This ring passes a spring's push either to the valve housing or to the spool, so that the spool comes to rest at centre. Two go in each valve, 600 a year.

Take the housing seat as datum. It is flat from 59.3 to 74 mm diameter, inside a 74 mm counterbore 19 mm deep. Beyond that the chamber continues at 74 mm in an end cover, which may sit 0.475 mm off centre. The spool's shoulder, 54.7 mm across, is level with the seat at rest. Its 46 mm stub, with a 0.8 mm root radius, passes through the ring. On a shift the shoulder carries the ring 18 mm outwards.

The spring is 64 mm outside and 51 mm inside, 89 mm long when free, 23.9 N/mm, and bears on a floor 71 mm from the seat. We want 500 to 600 N at rest and no more than 0.3 mm of spool play. Pilot oil, fed through a 4 mm orifice, must pass the ring freely.

The ring must overlap both the housing seat and the spool shoulder, and still cross the cover joint without catching. At 72 mm outside it has 1 mm a side. Hanging 0.5 mm low on the stub, it still clears a cover that sits 0.475 mm off.

The 47 mm bore leaves a 73 mm² gap round the stub, nearly six times the orifice, so it doesn't throttle the pilot oil. A thickness of 5 mm compresses the spring by 23 mm, for 550 N.

I turn it from C45 tube, harden it against the repeated landings and grind both faces flat and parallel, since they set the centre. Chamfers of 0.5 mm clear the stub's root radius when the ring is concentric. Hanging low, it can touch the radius, so the spool's play is to be checked at assembly.

The part in CadQuery (millimetres):

```python
"""Centring washer."""

import cadquery as cq

WASHER_D, WASHER_BORE, WASHER_T, WASHER_CHAMFER = 72, 47, 5, 0.5

result = (
    cq.Workplane("XY")
    .circle(WASHER_D / 2)
    .circle(WASHER_BORE / 2)
    .extrude(WASHER_T)
    .edges("%CIRCLE")
    .chamfer(WASHER_CHAMFER)
)
```
